In the side flap of a toy robot's head, one layer joins a hinge plate below to a coloured panel above. From the layer's centre, the hinge plate offers studs at x = −4, 4 and 12 (on the head's other side at 4, −4 and −12) and y = ±4 and ±12 mm. The panel needs studs at x = ±4 and ±12 and y = −4, 4 and 12 mm. The layer fills a 32 × 32 mm field, 3.2 mm high, and the strip from y = −16 to −8 stays in view, so it should look finished. Studs are 4.84 mm across and 1.7 mm high. The panel and its trim are light, but children pull at them. 100,000 a year.

The two neighbours overlap without matching: the lower one leaves a column free and the upper one a row. One square plate of 31.8 mm covers both.

Twelve studs stand on top, in the three rows that the panel uses. The fourth row is left smooth, and that gives the finished strip without another piece.

Underneath it is open on the full grid. Nine tubes of 6.51 mm and the 1.5 mm outer walls grip the hinge plate's twelve studs by 0.04 mm. The free column overhangs by 8 mm. The panel above runs across it, and the tubes and end wall stiffen the 1.2 mm roof there.

ABS, injection moulded: it holds the stud fit and takes repeated pulling. The mould parts at the underside. The gate breaks off on one of the middle studs, so no mark shows on the smooth row.

The model, in build123d:

```python
"""Edge plate."""

import functools
import math
from build123d import *

PITCH = 8.0
PLATE = 3.2
GAP = 0.1  # a piece ends this far inside the grid
WALL = 1.5
ROOF = 1.2
DRAFT = 0.6  # degrees
STUD_D = 4.84  # 0.04 tight between walls, tubes and posts
STUD_H = 1.7
LEAD_IN = 0.3  # chamfer on studs
TUBE_D = 6.51
TUBE_BORE = 4.4
STUD_BORE = 3.0  # leaves a hollow stud a wall that fills
POST_D = 3.03  # under one-wide pieces; tight in a hollow stud
UP = (Align.CENTER, Align.CENTER, Align.MIN)
LEAN = math.tan(math.radians(DRAFT))


def size(studs):
    return studs * PITCH - 2 * GAP


def grid(nx, ny):
    return [((i - (nx - 1) / 2) * PITCH, (j - (ny - 1) / 2) * PITCH) for i in range(nx) for j in range(ny)]


def drafted(sketch, z0, z1, mode=Mode.ADD):
    """Extrudes a sketch drawn on XY from z0 to z1, narrowing by the draft on its way."""
    with BuildPart() as prism:
        extrude(sketch, abs(z1 - z0), dir=(0, 0, 1), taper=DRAFT)
        if z1 < z0:
            mirror(about=Plane.XY, mode=Mode.REPLACE)
    add(prism.part.moved(Location((0, 0, z0))), mode=mode)


def block(length, width, z0, z1, at=(0, 0), mode=Mode.ADD):
    with BuildSketch() as outline:
        with Locations(at):
            Rectangle(length, width)
    drafted(outline.sketch, z0, z1, mode)


def post(d, z0, z1, places=((0, 0),), mode=Mode.ADD, lean=LEAN):
    """Round posts or holes that are d across at z0 and narrow towards z1."""
    height = abs(z1 - z0)
    radii = (d / 2, d / 2 - height * lean)
    with Locations(*[(x, y, min(z0, z1)) for x, y in places]):
        Cone(*(radii if z1 > z0 else radii[::-1]), height, align=UP, mode=mode)


@functools.cache
def stud(hollow):
    radius, bore = STUD_D / 2, STUD_BORE / 2 if hollow else 0
    with BuildPart() as part:
        turned([(bore, 0), (radius, 0), (radius, STUD_H - LEAD_IN), (radius - LEAD_IN, STUD_H), (bore, STUD_H)])
    return part.part


def studs(places, z, hollow=False, plane=Plane.XY):
    shape = stud(hollow)
    with Locations(*[plane.location * Location((x, y, z)) for x, y in places]):
        add(shape)


def tubes(places, depth):
    """Leaves stud tubes standing in the room that is being built."""
    post(TUBE_D + 2 * depth * LEAN, depth, 0, places, Mode.SUBTRACT)
    post(TUBE_BORE, 0, depth, places)


def underside(nx, ny, depth, post_d=POST_D):
    """The room under a brick, with the tubes or posts that grip the studs."""
    with BuildPart() as room:
        block(size(nx) - 2 * WALL, size(ny) - 2 * WALL, 0, depth)
        if min(nx, ny) > 1:
            tubes(grid(nx - 1, ny - 1), depth)
        elif max(nx, ny) > 1:
            post(post_d + 2 * depth * LEAN, depth, 0, grid(max(nx - 1, 1), max(ny - 1, 1)), Mode.SUBTRACT)
    return room.part


def brick(nx, ny, height=PLATE, top=None, post_d=POST_D):
    """A plate or brick; top lists its studs where they don't fill the grid."""
    with BuildPart() as part:
        block(size(nx), size(ny), 0, height)
        add(underside(nx, ny, height - ROOF, post_d), mode=Mode.SUBTRACT)
        if top != []:
            studs(top or grid(nx, ny), height)
    return part.part


def turned(points, axis=Axis.Z, mode=Mode.ADD):
    with BuildSketch(Plane.XZ) as section:
        Polygon(*points, align=None)
    revolve(section.sketch, axis, mode=mode)


@functools.cache
def make_edge_plate():
    return brick(4, 4, top=[(x, y) for x, y in grid(4, 4) if y > -PITCH])


result = make_edge_plate()
```
